Between two belt stages in a robot arm runs a short shaft on two 6000 bearings (26 mm outside, 8 mm wide). This part holds the bearings and lets the lower belt be tensioned by moving the shaft 2.5 mm either way along the arm. Zero is the top of four cast pads, with M5 threads at ±10 mm along the arm and ±35 mm across it. The bearings lie from -8 to 0 and from 11 to 19 mm, and a collar on the shaft fills the gap between their inner rings. The lower belt pulls 350 N at -20.5 mm, the upper one about 70 N the opposite way at 38 mm. Pulleys leave the height from -11.1 to 24.1 mm free. The shaft comes with its bearings already on. 1,000 a year.

The lower bearing takes the most: (350 × 35.5 + 70 × 23) / 19 = 740 N. Both bearings must line up, so they share one straight 26.02 mm bore, cut from above in one pass. The assembled shaft slides in, with retaining compound, onto a lip with a 22 mm hole, and a circlip in a 27.2 mm groove closes the top.

The boss is 34 mm across, which leaves 4 mm of wall, and reaches from -10 to 23 mm, about 1 mm clear of each pulley.

A 38 × 86 mm flange, 6 mm thick, rests on the pads. Its four slots are 5.5 mm wide and give the 5 mm of travel.

Round boss and oblong flange together suit milling from flat 6061 bar. At a thousand a year a casting would still need the bore, groove and flange machined.

The part in CadQuery (millimetres):

```python
"""Countershaft housing. The top of the pads, zero in the brief, lies here at z = PAD_Z = 44."""

import cadquery as cq

CLEARANCE = {3: 3.4, 4: 4.5, 5: 5.5, 6: 6.6}
LEAD_IN = 0.5
PAD_Z = 44
COUNTER_BEARING_D, COUNTER_BEARING_W, COUNTER_BEARINGS_Z = 26, 8, (36, 55)
COUNTER_BOSS_D, COUNTER_LIP_D, COUNTER_SEAT_D = 34, 22, COUNTER_BEARING_D + 0.02  # H7: the outer rings slide in, with retaining compound
COUNTER_SLOTS, COUNTER_FLANGE, COUNTER_FLANGE_T = [(x, y) for x in (-10, 10) for y in (-35, 35)], (38, 86), 6
SLOT_TRAVEL = 5

CIRCLIP_Z = COUNTER_BEARINGS_Z[1] + COUNTER_BEARING_W
CIRCLIP_GROOVE = (27.2, 1.3)
COUNTER_BOSS_Z = (COUNTER_BEARINGS_Z[0] - 2, CIRCLIP_Z + 4)

low, high = COUNTER_BOSS_Z
groove_d, groove_w = CIRCLIP_GROOVE

flange = (
    cq.Workplane("XY", origin=(0, 0, PAD_Z))
    .rect(*COUNTER_FLANGE)
    .pushPoints(COUNTER_SLOTS)
    .slot2D(SLOT_TRAVEL + CLEARANCE[5], CLEARANCE[5])
    .extrude(COUNTER_FLANGE_T)
)
groove = cq.Workplane("XY", origin=(0, 0, CIRCLIP_Z)).circle(groove_d / 2).extrude(groove_w)

housing = (
    cq.Workplane("XY", origin=(0, 0, low))
    .circle(COUNTER_BOSS_D / 2)
    .extrude(high - low)
    .edges("%CIRCLE")
    .chamfer(LEAD_IN)
    .union(flange)
    .faces(">Z")
    .workplane(origin=(0, 0, high))
    .cboreHole(COUNTER_LIP_D, COUNTER_SEAT_D, high - COUNTER_BEARINGS_Z[0])
    # A bore with a lead-in.
    .faces(">Z")
    .edges(cq.selectors.RadiusNthSelector(0))
    .chamfer(LEAD_IN)
    .cut(groove)
)

result = housing
```
